This is the outer half of a toy robot's right upper arm, split lengthwise. Use the shoulder pivot as datum: x outward from the split, y forward, z up the arm.

The pivot is a 4.7 mm post along y, fixed in the shoulder cap at both ends. A rubber ring, 5 mm inside with 1.5 mm cord, sits on it against a cap face at y = 7.6. Behind, the arm bears on a boss of the cap at y = -6.5. When the arm is raised 45 degrees, a ledge on the cap, 8.6 to 11.2 mm from the pivot as measured up the arm, must meet the arm's split plane.

The elbow axis is parallel to x at z = -36. The forearm's knuckle there has an 8 mm radius, faces at x = ±7.3 and a 5.25 mm hole on this side. A second ring of the same size goes on its outer face. The inner half's screws (2.3 mm) enter along x at z = -10.8, -23 and -36.

A child may force the hand, 102 mm from the pivot, with 10 N. Quantity: 100,000 a year.

The shoulder post must not depend on a glued or screwed seam, so this half alone closes round it. Two eyes, 2.7 mm thick with a 4.9 mm radius, reach past the split. Their 5.25 mm bores run on the post. Forced against the ledge, the arm loads them with about 10 × 102 / 9 = 113 N plus the 10 N, or roughly 5 MPa across both eyes.

The front eye's face at y = 6.5 leaves the ring 1.1 mm, which gives the friction. Above the pivot the shell runs on to about z = 10, and its rim is the stop.

At the elbow a round cheek covers the knuckle with 0.25 mm of play. A recess 8.8 mm wide holds the second ring in a 1.2 mm gap. From it a 4.7 mm post passes through the knuckle and takes the elbow's screw.

It is moulded in ABS with 1.8 mm walls, drawn sideways; two slides form the eyes' bores. The screw posts are blind, so the outside shows no heads.

The part in build123d (millimetres):

```python
"""Right upper arm outer."""

import math
from collections import namedtuple
from functools import cache
from build123d import *

WALL = 1.8
SEAM = 0.15  # each shell's rim stands this far off the parting, which gives the seam its line; the bosses bear
LIP, LIP_LAND, LIP_PLAY = 1.2, 0.88, 0.06  # the step that closes a seam: the tongue's reach past the parting, the wall outside it, and the room between
PAST = 2  # notches and the lip's gaps run this far past the parting, through the tongue
LEAN = 0.03  # draft of the skins, mm a mm
DRAFT = 0.7  # of bosses, ribs and bores, degrees
FAR = 40  # beyond any shell
PLAY = 0.25
SEAT = 0.05
LEAD_IN = 0.3
PILOT_D, CLEAR_D, PILOT_L = 1.8, 2.6, 19  # for 2.3 mm tapping screws; the deepest core pin
WELL_D, WELL_WALL, WELL_FLOOR = 5.2, 1.2, 1.5
POST_D, SPIGOT, POST_TIP = 4.2, 1.0, 1.3  # a post reaches POST_TIP past the parting, SPIGOT deep into the socket under its screw
SQUEEZED = 1.2
UPPER_ARM_L = 36
Form = namedtuple("Form", "axes rows blend edge ends taper", defaults=((0.3, 0.3), 0.6))  # axes: along, across, pull; blends at the rows and in the section; the ends' bevels and lean


def bevelled(at, low, high, out, bevel, lean=2 * LEAN):
    """A row from low to high across, that stands out by out; bevel: its facets (at low, at high, outward)."""
    flank = out - bevel[2]
    return at, ((low, 0), (low + lean * flank, flank), (low + bevel[0], out), (high - bevel[1], out), (high - lean * flank, flank), (high, 0))


ARM_HUB_Y = 6.5
ARM_HUB_X = 6  # depth of the inner half, which ends under the pivot
ARM_HUB_ROWS = {1: ((-24, 5.7, 2.5), (-15.5, 5.7, 2.5), (-9, 9.8, 4), (-1.5, 10.2, 4), (3.5, 7, 2.8), (10.3, 4, 1.8)),  # height, depth, facet
                -1: ((-24, ARM_HUB_X, 2), (-11, ARM_HUB_X, 2), (-5.3, 3.3, 1.1))}
ARM_HUB = {side: Form("ZYX", tuple(bevelled(z, -ARM_HUB_Y, ARM_HUB_Y, out, (bevel, bevel, facet), LEAN) for z, out, facet in ARM_HUB_ROWS[side]), blend, edge)
           for side, bevel, blend, edge in ((1, 2.8, 4, 2.5), (-1, 2.4, 1.5, 1.5))}
BICEPS = Form("ZYX", (bevelled((-32.5, -27.5), -13, 12, 10.6, (3, 3, 2.6)), bevelled((-22, -23), -13, 12, 10, (3, 3, 2.6)), bevelled(-17.7, -8.8, 8.8, 8, (3, 3, 2.6))), 1, 0.8)
PIVOT_D = 5
RING_SEAT_D = 8.8
EYE_R, EYE_T, EYE_PAD_Z = 4.9, 2.7, (-9.5, 9.5)
ELBOW_R, ELBOW_X, CHEEK_R, CHEEK_X, CHEEK_DISH = 8, 7.3, 8.3, 11.5, (5.6, 1)
CHEEK_WEB, CHEEK_WEB_X = ((-6.5, 3), (4.2, 3), (4.2, 11), (-8, 11)), 10.3  # from the elbow
ELBOW_JOINT, ELBOW_LUG_R, ELBOW_LUG, ELBOW_LUG_AT = -6.2, 7.6, 30, 290  # the stop lug's reach, angle and direction
ELBOW_THROAT = ((-6.8, 3), (3.9, 3), (3.9, 9), (-6.8, 9))  # squares off the edges round the knuckle
CHEEK_ROOT = ((-7.5, 5.8), (6.5, 8.5), (6.5, 13), (-7.5, 13))  # thickens the wall that carries a cheek
BICEPS_RIB_Y, BICEPS_RIB_Z = (5.1, 6.4), (-30, -18.6)  # carry the hub's walls on to the cheeks
BICEPS_SCREW = (0, -23)
HUB_SCREW = (0, -10.8)


def mix(a, b, t):
    return a + (b - a) * t


def rounded(points, backs, closed):
    """Straights and parabolic blends along a polygon; backs: the share of each side that the blends at its start and its end take."""
    count, spans = len(points), []
    for i in range(count if closed else count - 1):
        a, b = points[i], points[(i + 1) % count]
        if closed or i:
            spans.append((mix(a, points[i - 1], backs[i - 1][1]), a, mix(a, b, backs[i][0])))
        if sum(backs[i]) < 0.999:
            spans.append((mix(a, b, backs[i][0]), mix(b, a, backs[i][1])))
    return spans


def shares(length, first, second):
    """What two blends take of a side; if little would be left between them, they meet."""
    a, b = min(first / length, 0.5), min(second / length, 0.5)
    return (a / (a + b), b / (a + b)) if a and b and a + b > 0.85 else (a, b)


def mitres(outline):
    """For each corner of a polygon, the step that moves both its sides in by 1."""
    points = [Vector(p[0], p[1]) for p in map(tuple, outline)]
    sides = list(zip(points, points[1:] + points[:1]))
    normals = [Vector(0, 0, math.copysign(1, sum(p.cross(q).Z for p, q in sides))).cross(b - a).normalized() for a, b in sides]
    return [(m + n) / (1 + m.dot(n)) for m, n in zip(normals[-1:] + normals, normals)]


def cage(form):
    """The form's contours, from the parting outward: each runs up one side of the rows and down the other."""
    rows = [[Vector(mix(*(at if isinstance(at, tuple) else (at, at)), (a - section[0][0]) / (section[-1][0] - section[0][0])), a, out) for a, out in section] for at, section in form.rows]
    levels, flanks = len(rows[0]) // 2, [(row[1] - row[0], row[-2] - row[-1]) for row in rows]
    for end, inner in ((0, 1), (-1, -2)):  # the ends lean in too
        rows[end] = [mix(p, q, (2 * LEAN * p.Z + form.ends[end] * (1 < k < 2 * levels - 2)) * form.taper / abs(q.X - p.X)) for k, (p, q) in enumerate(zip(rows[end], rows[inner]))]
    contours = [[row[k] for row in rows] + [row[-1 - k] for row in rows[::-1]] for k in range(levels)]
    flanks = [low for low, _ in flanks] + [high for _, high in flanks[::-1]]
    for i, (p, way, flank) in enumerate(zip(contours[0], mitres(contours[0]), flanks)):
        if i % len(rows) not in (0, len(rows) - 1):
            contours[1][i] = p + way * abs(flank.Y) + Vector(0, 0, flank.Z)
    return contours


def spine(contour):
    half = [mix(p, q, 0.5) for p, q in zip(contour[:len(contour) // 2], contour[::-1])]
    half[0], half[-1] = mix(half[0], half[1], 0.25), mix(half[-1], half[-2], 0.25)
    return half + half[::-1]


def sunk(contours, depth):
    """The contours moved in, so that every facet between them sinks by depth."""
    net, count, moved = contours + [spine(contours[-1])], len(contours[0]), []
    for k in range(1, len(contours)):
        moved.append([])
        for i, p in enumerate(net[k]):
            around = (net[k][(i + 1) % count] - p, net[k + 1][i] - p, net[k][i - 1] - p, net[k - 1][i] - p)
            normals = [around[j].cross(around[(j + 1) % 4]).normalized() for j in range(4)]
            step = sum(normals, Vector()).normalized()
            for _ in range(12):
                step += sum((n * (1 - n.dot(step)) for n in normals), Vector()) * 0.4
            moved[-1].append(p - step * depth)
    return [[Vector(p.X, p.Y) - way * (LEAN * p.Z) for p, way in zip(moved[0], mitres(moved[0]))]] + moved


def rim_blends(form):
    """What the blends take of each side of a form's contours."""
    rim, rows = cage(form)[0], len(form.rows)
    blend = form.blend if isinstance(form.blend, tuple) else (form.blend,) * rows
    up = [shares(((rim[i + 1] - rim[i]).length + (rim[-2 - i] - rim[-1 - i]).length) / 2, blend[i], blend[i + 1]) for i in range(rows - 1)]
    tips = [(min(blend[i] / (rim[i] - rim[-1 - i]).length, 0.4),) * 2 for i in (rows - 1, 0)]
    return [*up, tips[0], *(pair[::-1] for pair in up[::-1]), tips[1]]


def ways_of(form):
    return [Vector(*(float(name == axis) for axis in "XYZ")) for name in form.axes]


@cache
def skin(form, depth=0.0, side=1):
    """Lofts half a body through its rows, flat on the parting, with every crease blended; depth sinks the surface, or raises it if negative."""
    contours, rows, around, ways = cage(form), len(form.rows), rim_blends(form), ways_of(form)
    edge = form.edge if isinstance(form.edge, tuple) else (0, *(form.edge,) * (2 * len(contours) - 2), 0)
    net, outward = contours + [spine(contours[-1])], []
    for flank, radii in ((range(rows), edge), (range(rows, 2 * rows), edge[::-1])):
        lengths = [sum((b[i] - a[i]).length for i in flank) / rows for a, b in zip(net, net[1:])]
        outward.append([(min(radii[k] / length, 0.42), min(radii[k + 1] / length, 0.42) if k < len(contours) - 1 else 0) for k, length in enumerate(lengths)])
    if depth:
        contours = sunk(contours, depth)
        net = contours + [spine(contours[-1])]
    ribs = [rounded([ways[0] * c[i].X + ways[1] * c[i].Y + ways[2] * (side * c[i].Z) for c in net], outward[i >= rows], False)[:-1] for i in range(2 * rows)]
    for rib in ribs:  # a skin stops at the seam; a room runs on past it
        foot, top = rib[0]
        rib[0] = (mix(foot, top, (-PILOT_L / 2 if depth > 0 else SEAM) / abs(top.dot(ways[2]))), top)
    faces = []
    for band in zip(*ribs):
        curves = [rounded(list(points), around, True) for points in zip(*band)]
        faces += [Face.make_bezier_surface([list(span) for span in patch]) for patch in zip(*curves)]
    top = curves[-1]
    faces += [Face.make_bezier_surface([list(a), list(b[::-1])]) for a, b in zip(top[:len(top) // 2 - 1], top[-2::-1])]
    faces.append(Face(Wire([Edge.make_bezier(*span) for span in rounded([rib[0][0] for rib in ribs], around, True)])))
    return Solid(Shell(faces))


def plane(axis, at=0):
    """The sketch plane square to an axis, with the two other axes in their usual order: (y, z), (x, z) or (x, y)."""
    return {"X": Plane.YZ.offset(at), "Y": Plane.XZ.offset(-at), "Z": Plane.XY.offset(at)}[axis]


def point(axis, at, along):
    return plane(axis, along).from_local_coords(at)


def flipped(outline):
    return tuple((-a, b) for a, b in outline[::-1])


def pair(outline):
    return [outline, flipped(outline)]


def box(a0, a1, b0, b1):
    return (a0, b0), (a1, b0), (a1, b1), (a0, b1)


def inset(outline, by):
    """A polygon with each side moved in by so much."""
    return [tuple(Vector(p) + way * by)[:2] for p, way in zip(outline, mitres(outline))]


def prism(axis, outline, start, end, draft=0.0, radius=0.0):
    """A polygon, its corners rounded, extruded along an axis; it narrows toward the end by the draft, in degrees."""
    narrow, wires = abs(end - start) * math.tan(math.radians(draft)), []
    for along, corners in ((start, outline), (end, inset(outline, narrow))):
        wire = Wire.make_polygon([Vector(p) for p in corners])
        if radius:
            wire = Face(wire).fillet_2d(radius, wire.vertices()).outer_wire()
        wires.append(plane(axis, along).from_local_coords(wire))
    return Solid.make_loft(wires, ruled=True) if draft else Solid.extrude(Face(wires[0]), point(axis, (0, 0), end) - point(axis, (0, 0), start))


def turned(axis, at, profile):
    """A profile of (radius, along) revolved about an axis through a point."""
    across = plane(axis).x_dir
    face = Face(Wire.make_polygon([point(axis, at, along) + across * r for r, along in profile]))
    return Solid.revolve(face, 360, Axis(point(axis, at, 0), plane(axis).z_dir)).rotate(Axis(point(axis, at, 0), plane(axis).z_dir), 37)


def pin(axis, at, d, start, end, draft=DRAFT, tip=0.0):
    """A round boss or core pin, d across at its end and wider toward its start; tip: a chamfer at the end, or a flare if negative."""
    root, way = d / 2 + abs(end - start) * math.tan(math.radians(draft)), math.copysign(1, end - start)
    nose = [(d / 2, end - way * abs(tip)), (d / 2 - tip, end)] if tip else [(d / 2, end)]
    return turned(axis, at, [(0, start), (root, start), *nose, (0, end)])


def polar(radius, angle, centre=(0, 0)):
    return centre[0] + radius * math.cos(math.radians(angle)), centre[1] + radius * math.sin(math.radians(angle))


def sector(radius, start, end, centre=(0, 0)):
    return centre, *(polar(radius, mix(start, end, k / 6), centre) for k in range(7))


def shifted(outline, a, b):
    return tuple((p + a, q + b) for p, q in outline)


def clipped(shape, form, side, depth=WALL / 2):
    """What of a boss or rib lies under a skin."""
    return (shape & skin(form, depth, side)).solids()


def rib(form, side, outline, tip):
    """A rib that stands on a shell's inside; outline: its tip."""
    return clipped(prism(form.axes[2], inset(outline, -(FAR - abs(tip)) * math.tan(math.radians(DRAFT))), side * FAR, tip, DRAFT), form, side)


Seam = namedtuple("Seam", "forms gaps knuckles", defaults=((),))  # gaps in the lip, and round parts of the outline: (place, diameter)


def seam_plate(seam, depth, start, end):
    """A shell's outline on the parting, moved in by depth, and extruded along the pull."""
    plates = [pin(seam.forms[0].axes[2], at, d - 2 * depth, start, end, 0) for at, d in seam.knuckles]
    for form in seam.forms:
        contours, (along, across, pull) = cage(form), ways_of(form)
        corners = [along * p.X + across * p.Y + pull * start for p in (mix(a, b, depth / WALL) for a, b in zip(contours[0], sunk(contours, WALL)[0]))]
        plates.append(Solid.extrude(Face(Wire([Edge.make_bezier(*span) for span in rounded(corners, rim_blends(form), True)])), pull * (end - start)))
    return plates[0] + plates[1:] if plates[1:] else plates[0]


def add_lip(seam, side):
    """The tongue on the outer or front half, or its rebate in the other; the room is cut afterwards."""
    if side > 0:
        plate, play = seam_plate(seam, LIP_LAND + LIP_PLAY, 2 * SEAM, -LIP), 2 * PLAY
    else:
        plate, play = seam_plate(seam, LIP_LAND, SEAM, -LIP - LIP_PLAY), 0
    add(plate - [pin(seam.forms[0].axes[2], at, d + play, -PAST, PAST, 0) for at, d in seam.gaps], mode=Mode.ADD if side > 0 else Mode.SUBTRACT)


def under(form, side, at):
    """How far from the parting a shell's inside lies at a place."""
    axis = form.axes[2]
    way = point(axis, (0, 0), side)
    return max(hit.dot(way) for hit, _ in skin(form, WALL, side).find_intersection_points(Axis(point(axis, at, 0), way)))


def well(axis, at, side, joint=None, post=POST_D, reach=SPIGOT):
    """The boss and the hollow for a screw that enters from that side; joint: where the other half's post ends in its socket."""
    joint = side * POST_TIP if joint is None else joint
    seat, mouth, flare = joint + side * WELL_FLOOR, joint - side * reach, FAR * math.tan(math.radians(DRAFT))
    hollow = turned(axis, at, [(0, mouth - side), (post / 2 + 0.1 + LEAD_IN, mouth - side), (post / 2 + 0.1 + LEAD_IN, mouth), (post / 2 + 0.1, mouth + side * LEAD_IN), (post / 2 + SEAT, joint),
                               (CLEAR_D / 2, joint), (CLEAR_D / 2, seat), (WELL_D / 2, seat), (WELL_D / 2 + flare, seat + side * FAR), (0, seat + side * FAR)])
    return pin(axis, at, WELL_D + 2 * WELL_WALL, side * FAR, mouth, tip=LEAD_IN), hollow


def pilot(axis, at, mouth, floor):
    """A core hole for a tapping screw, with its lead-in."""
    way = math.copysign(1, floor - mouth)
    depth, wide = min(abs(floor - mouth), PILOT_L), PILOT_D / 2 + 0.04
    floor, narrow = mouth + way * depth, wide - depth * math.tan(math.radians(DRAFT - 0.1))
    return turned(axis, at, [(0, mouth - way), (wide + LEAD_IN, mouth - way), (wide + LEAD_IN, mouth), (wide, mouth + way * LEAD_IN), (narrow, floor), (0, floor)])


def web(axis, at, way, width, side, start):
    """A rib that ties a boss to the wall in that direction, in degrees."""
    corners = [polar(width / 2, way + turn, polar(length, way, at)) for length, turn in ((0, 90), (0, -90), (8, -90), (8, 90))]
    return prism(axis, inset(corners, -FAR * math.tan(math.radians(DRAFT))), side * FAR, start, DRAFT)


Feature = namedtuple("Feature", "solids hollows")


def boss_on(form, side, at, boss, tie):
    return clipped(boss if tie is None else boss + web(form.axes[2], at, tie, 2.2, side, side * 0.6), form, side)


def screw_well(form, side, at, tie=None, **sizes):
    boss, hollow = well(form.axes[2], at, side, **sizes)
    return Feature(boss_on(form, side, at, boss, tie), [hollow])


def screw_post(form, side, at, tie=None, tip=None, d=POST_D, depth=None):
    """A post that takes a tapping screw; without a depth it is cored down to the wall."""
    axis, tip = form.axes[2], -side * POST_TIP if tip is None else tip
    floor = tip + side * depth if depth else side * (under(form, side, at) - 0.2)
    return Feature(boss_on(form, side, at, pin(axis, at, d, side * FAR, tip, tip=LEAD_IN), tie), [pilot(axis, at, tip, floor)])


def screw_joint(form, side, at, tie=None):
    """Screws enter from the inner side or from behind: the well in that half, the post in the other."""
    return (screw_post if side > 0 else screw_well)(form, side, at, tie)


def add_features(*features):
    add([solid for feature in features for solid in feature.solids])
    add([hollow for feature in features for hollow in feature.hollows], mode=Mode.SUBTRACT)


ELBOW = (0, -UPPER_ARM_L)
BICEPS_SEAM = Seam((BICEPS,), (((0, BICEPS_RIB_Z[0]), 19), ((0, BICEPS_RIB_Z[1]), 16)))


def upper_arm_body(side, depth):
    return skin(ARM_HUB[side], depth, side) + skin(BICEPS, depth, side)


def upper_arm_notches(side):
    """Room for the forearm's knuckle."""
    cheek = side * (ELBOW_X + (PLAY if side > 0 else 0))
    return [pin("X", ELBOW, 2 * (ELBOW_R + 0.6), -side * PAST, cheek, 1), prism("X", shifted(ELBOW_THROAT, *ELBOW), -side * PAST, cheek, DRAFT)]


def eye_bores():
    return [pin("Y", (0, 0), PIVOT_D + PLAY, way * FAR, way * (ARM_HUB_Y - EYE_T - 0.6), 0) for way in (1, -1)]


def eyes():
    """The outer half's walls, thickened, reach past the parting and close round the pivot."""
    inside = ARM_HUB_Y - EYE_T
    plates = [prism("X", outline, SEAM + 0.2, -EYE_R - 1, 0.55) for outline in pair(box(inside + 0.02, ARM_HUB_Y - 0.02, -EYE_R - 1, EYE_R + 1))]
    pads = [solid for outline in pair(box(inside, ARM_HUB_Y, *EYE_PAD_Z)) for solid in rib(ARM_HUB[1], 1, outline, SEAM)]
    return Feature([*pads, *(plate & pin("Y", (0, 0), 2 * EYE_R, -FAR, FAR, 0) for plate in plates)], eye_bores())


@cache
def upper_arm(side):
    dish_r, dish = CHEEK_DISH
    face, inside = side * CHEEK_X, side * ELBOW_X
    if side > 0:
        ring = ELBOW_X + SQUEEZED
        pivots = [eyes(), Feature([pin("X", ELBOW, PIVOT_D - 0.3, ring + 1, ELBOW_JOINT, tip=LEAD_IN)], [pilot("X", ELBOW, ELBOW_JOINT, ring)])]
        recesses = [pin("X", ELBOW, RING_SEAT_D, inside, ring)]
    else:
        lug = prism("X", sector(ELBOW_LUG_R, ELBOW_LUG_AT - ELBOW_LUG / 2, ELBOW_LUG_AT + ELBOW_LUG / 2, ELBOW), inside - 1, inside + WALL)
        pivots = [Feature([pin("X", ELBOW, WELL_D + 2 * WELL_WALL, inside - 1, ELBOW_JOINT + SPIGOT, tip=LEAD_IN), lug], [well("X", ELBOW, side, ELBOW_JOINT, PIVOT_D - 0.3)[1]])]
        recesses = []
    with BuildPart() as half:
        add([upper_arm_body(side, 0), pin("X", ELBOW, 2 * CHEEK_R, side * 5, face, 1, 0.9), prism("X", shifted(CHEEK_WEB, *ELBOW), side * 5, side * CHEEK_WEB_X, 1)])
        add_lip(BICEPS_SEAM, side)
        add(upper_arm_body(side, WALL), mode=Mode.SUBTRACT)
        add([solid for outline in pair(box(*BICEPS_RIB_Y, *BICEPS_RIB_Z)) for solid in rib(BICEPS, side, outline, side * (SEAM + 0.2))])
        add([*upper_arm_notches(side), *recesses, pin("X", ELBOW, 2 * dish_r, face + side, face - side * dish, 20)], mode=Mode.SUBTRACT)
        add(prism("X", shifted(CHEEK_ROOT, *ELBOW), side * (CHEEK_WEB_X - WALL / 2), side * (ELBOW_X + PLAY), 3))
        add_features(*pivots, screw_joint(BICEPS, side, BICEPS_SCREW), screw_joint(ARM_HUB[side], side, HUB_SCREW, 270))
    return half.part


result = upper_arm(1)
```
